Five thin copper panels hang in a stack under the 20 K station of a cryopump, and a spacer in each of the four gaps keeps them apart and conducts their heat upward. Neighbouring panel faces must be 18.9 mm apart, including 0.2 mm of indium foil at each end of the spacer; four M5 screws on a 47 mm circle run through the whole stack and clamp it, each panel has a 6 mm vent hole on the axis, and charcoal covers the panels outside 33 mm radius. The uppermost spacer passes the heat of four panels, about 4 W, all in high vacuum where trapped gas would leak out for days, and the yearly need is 1,200.

Heat flow and flat ends matter most here, so the spacer is a thick ring of oxygen-free copper, parted from tube and faced to 18.5 mm. The two foils make up the rest of the 18.9 mm.

It is 56 mm outside and 38 mm inside, which centres the 47 mm screw circle in the wall. The four 5.5 mm holes leave 1.75 mm of copper on either side, and the clamping force acts directly on the ring and its foil. The outside stays 5 mm clear of the charcoal.

About 1,230 mm² of copper remains between the holes. With 4 W in the uppermost spacer the drop is 4 × 0.0185 / (1,000 × 1.23e-3) = 0.06 K, so a solid disc would add weight and gain almost nothing. The open bore also joins the panels' vent holes, so gas inside the stack can get out.

The part in CadQuery (millimetres):

```python
"""Panel spacer."""

import cadquery as cq

CLEAR = {4: 4.5, 5: 5.5, 6: 6.6}  # clearance holes
STATION2_PCD = 47
SPACER_D, SPACER_BORE, SPACER_H = 56, 38, 18.5

result = (
    cq.Workplane("XY")
    .circle(SPACER_D / 2)
    .circle(SPACER_BORE / 2)
    .extrude(SPACER_H)
    .faces(">Z")
    .workplane(origin=(0, 0, SPACER_H))
    .polarArray(STATION2_PCD / 2, 45, 360, 4)
    .hole(CLEAR[5])
)
```
